Six of these hold the mounting plate with the switchgear in a machine's electrical bay, three on each side. The posts stand behind the plate and further out. Datum: the middle between a post's two threads, on the face of the sheet wall that covers the post. Sizes in mm.
- Post: two M5 threads, 25 above and 25 below the datum, behind 2 of sheet wall. The post belongs to a welded frame, so its place varies by some tenths.
- Plate: its back lies 253 in front of the datum. Its M6 screw comes from the front, 100 inboard at the datum's height. The plate's edge is 40 inboard.
- The space behind the plate is needed for cables and the bay's fan.
- The side panel begins 25 outboard.
- The wired plate weighs about 80 kg, or 133 N for each bracket.
- Left and right should be the same piece.
- 60 a year.

Post and plate face the same way but are offset by 253 and 100, so the bracket is a Z, laser cut from 6 mm 304 sheet and folded twice. That needs no welding and no tool for 60 a year.

The web stands 5 outside the plate's edge, which leaves the space behind the plate free. The front leg reaches in behind the plate, 18 past the screw. At 6 thick it gives the M6 a thread as long as its diameter. This is tapped after folding, so that the bends don't shift it.

The foot has two 6.6 holes for M5 screws, which allow 0.8 each way for the welded frame.

The plate's weight twists the foot between web and screws: 133 N × 250 mm / (80 × 6² / 3 mm³) = 35 N/mm², far below the yield of 304.

The bracket is 80 high and symmetrical about its middle, so the same piece turned over fits the other side.

The part in FreeCAD (millimetres):

```python
"""Plate bracket. A Z from the post, where its origin is, to the back of the mounting plate."""

import FreeCAD as App
import Part
from FreeCAD import Vector

WIDTH = 1090
SEAM = 4                                        # gap between panels
STAND_OFF = 25                                  # from the skin's face to the frame
SEAMS = (660, 1495, 2330)                       # between electrical, film, press and handler bays
TUBE = 50
WIDE_TUBE = 100
FRAME_IN = STAND_OFF + TUBE / 2                 # from the skin's face to the middle of a tube
FRAME_X = WIDTH / 2 - FRAME_IN
CROSS_Y = (SEAMS[0] - SEAM / 2, SEAMS[1], SEAMS[2] + SEAM / 2)
PLATE_Y = 350
PLATE_T = 3
BULKHEAD_T = 2
BULKHEAD_Y = CROSS_Y[0] - WIDE_TUBE / 2 - BULKHEAD_T
BRACKET_H = 80
BRACKET_T = 6
BRACKET_PITCH = 50
PLATE_SCREW_X = 395
CLEAR = {3: 3.4, 4: 4.5, 5: 5.5, 6: 6.6, 8: 9, 10: 11, 12: 13.5, 36: 37}
FRAME_HOLE = CLEAR[6]                           # for an M5 into the welded frame
Y = Vector(0, 1, 0)


def about(size, middle=0):
    return middle - size / 2, middle + size / 2


def round_corners(shape, corners, radius):
    """Fillet the upright edges that stand at the corners (x, y)."""
    edges = [e for e in shape.Edges
             if any(e.CenterOfMass.distanceToPoint(Vector(x, y, 0)) < 0.001 for x, y in corners)]
    return shape.makeFillet(radius, edges)


reach, web, screw = PLATE_Y + PLATE_T - BULKHEAD_Y, -35, PLATE_SCREW_X - FRAME_X
bottom, top = about(BRACKET_H)
outline = [
    (15, 0), (web, 0), (web, reach + BRACKET_T), (screw - 18, reach + BRACKET_T),
    (screw - 18, reach), (web + BRACKET_T, reach), (web + BRACKET_T, -BRACKET_T), (15, -BRACKET_T),
]
wire = Part.makePolygon([Vector(x, y, bottom) for x, y in outline + outline[:1]])
bracket = Part.Face(wire).extrude(Vector(0, 0, top - bottom))

# inside and outside of the two bends
bracket = round_corners(bracket, [(web + BRACKET_T, -BRACKET_T), (web, reach + BRACKET_T)], 2 * BRACKET_T)
bracket = round_corners(bracket, [(web, 0), (web + BRACKET_T, reach)], 3 * BRACKET_T)

holes = [Part.makeCylinder(FRAME_HOLE / 2, BRACKET_T + 2, Vector(0, -BRACKET_T - 1, z), Y)
         for z in about(BRACKET_PITCH)]
holes.append(Part.makeCylinder(6 / 2, BRACKET_T + 2, Vector(screw, reach - 1, 0), Y))
bracket = bracket.cut(holes)

result = bracket
Part.show(result)
```
